- Keeps a coupling's release handle out, against a spring, until the trailer has left. With the handle in, it is also what a safety flap blocks.
- Datum: outer face of the cast guide that the handle slides through; distances inward, with the handle in.
- It is fixed along the top of the handle, a 12 mm round rod of S355 steel.
- The handle must catch 98 mm out. The driver lifts it about 7° there, and the spring then pulls it inward with about 180 N.
- The guide's window has 20 mm of height above the handle's centre line. At its top is an edge 1.5 mm high, with a recess above it.
- The flap hangs 1.6 mm outside the guide's face at the rod's height. The rod must stop at least 5 mm short of it.
- Mud and salt; 4,000 a year.

The inner end sets where the handle catches: it has to lie 98 mm inside the guide's face. The outer end lies 6 mm inside, which leaves 7.6 mm to the flap. That makes the rod 92 mm long on its axis.

The inner end is cut at 20°, longest at the top. When the handle is lifted, the top edge reaches over the guide's edge into the recess, and the spring's pull on the slope draws it further up instead of letting it slip.

The same 12 mm S355 rod as the handle is the easy choice: it passes the window with 2 mm above it, and like welds to like. It is sawn, tumbled, welded along both sides, then zinc plated together with the handle. At 180 N the stress is negligible; the length is what matters, so the mitred end is the one to locate from when welding.

The part in FreeCAD (millimetres):

```python
"""Catch rod. The origin is the centre of its outer end, 6 mm inside the guide's outer face.
+Z runs inward along the rod, and +X points down to the handle."""

from math import radians, tan

import FreeCAD as App
import Part
from FreeCAD import Vector

ROD_D = 12
CATCH_L = 92
CATCH_MITRE = 20

rise = ROD_D * tan(radians(CATCH_MITRE))

profile = Part.makePolygon([
    Vector(-ROD_D, -ROD_D, CATCH_L + rise),
    Vector(ROD_D, -ROD_D, CATCH_L - rise),
    Vector(ROD_D, -ROD_D, CATCH_L + 2 * ROD_D),
    Vector(-ROD_D, -ROD_D, CATCH_L + 2 * ROD_D),
    Vector(-ROD_D, -ROD_D, CATCH_L + rise),
])
mitre = Part.Face(profile).extrude(Vector(0, 2 * ROD_D, 0))

result = Part.makeCylinder(ROD_D / 2, CATCH_L + ROD_D).cut(mitre)
Part.show(result)
```
